A ground-following tool hangs from two parallel links, one above the other, and a pair of side members on each of the machine's two tools connects the links' outer pivots to an upright plate that holds the tool. With the lower pivot as zero, the upper one is 130 mm above it, and the plate's near face is 94 mm further out, reaching from 62 mm below to 83 mm above zero. Both pivots are 20 mm pins clamped by nuts against the member; pressing the tool against a tree loads each member with 12.2 kN at the lower pin and 8.1 kN the opposite way at the upper. The yearly need is 240, for use in mud and rain.

Two holes and one welded edge in the same plane make this a flat plate: 10 mm S355, cut by laser with its 20.5 mm pin holes, welded on and powder coated.

The edge toward the upright plate runs from 37 mm below zero to 83 mm above, so 120 mm of it is welded. The upper pin lies above that plate, and the member slopes up to it from the weld's top corner instead of filling the whole rectangle.

The two pin forces turn the same way about the weld's middle, with 8.1 x 107 + 12.2 x 23 = 1,150 N m. On a section of 10 x 120 mm that is 48 MPa. Under the lower pin the bearing pressure is 12,200 / (20 x 10) = 61 MPa. Behind both holes 32 mm remains from centre to edge, and the free corners are rounded by 20 to 25 mm.

The part in build123d (millimetres):

```python
"""Holder cheek."""

from math import hypot
from build123d import *

Y = Vector(0, 1, 0)
CLEAR = {3: 3.4, 4: 4.5, 5: 5.5, 6: 6.6, 8: 9, 10: 11, 12: 13.5, 16: 17.5, 20: 20.5, 22: 22.5}  # holes for screws
LINK_X = 580
LINK_L = 380
LINK_Z = 482
LINK_RISE = 130
CHEEK_T = 10
CHEEK_LOW = 445
HOLDER_X = 1054
HOLDER_Z = (420, 565)


def outline(points):
    """A closed outline; a third number rounds that corner."""
    with BuildSketch() as sketch:
        Polygon(*[p[:2] for p in points], align=None)
        for radius in sorted({p[2] for p in points if len(p) > 2 and p[2]}):
            spots = [p[:2] for p in points if p[2:] == (radius,)]
            fillet([v for v in sketch.vertices() if any(hypot(v.X - x, v.Y - y) < 1e-4 for x, y in spots)], radius)
    return sketch.sketch


def along(section, start, end, mode=Mode.ADD):
    """Extrudes an (x, z) sketch along y."""
    extrude(Plane.XZ.offset(-start) * section, end - start, dir=Y, mode=mode)


def boss(d, points, way, length, mode=Mode.ADD):
    with Locations(*[Plane(p, z_dir=way) for p in points]):
        Cylinder(d / 2, length, align=(Align.CENTER, Align.CENTER, Align.MIN), mode=mode)


def drill(d, points, way, depth):
    boss(d, points, way, depth, Mode.SUBTRACT)


def about(half):
    return -half, half


web, low = HOLDER_X - LINK_X - LINK_L, CHEEK_LOW - LINK_Z
with BuildPart() as part:
    along(outline([(-32, low, 25), (web, low), (web, HOLDER_Z[1] - LINK_Z), (25, LINK_RISE + 32, 20), (-32, LINK_RISE + 32, 25)]), *about(CHEEK_T / 2))
    drill(CLEAR[20], [(0, -CHEEK_T, z) for z in (0, LINK_RISE)], Y, 2 * CHEEK_T)

result = part.part
```
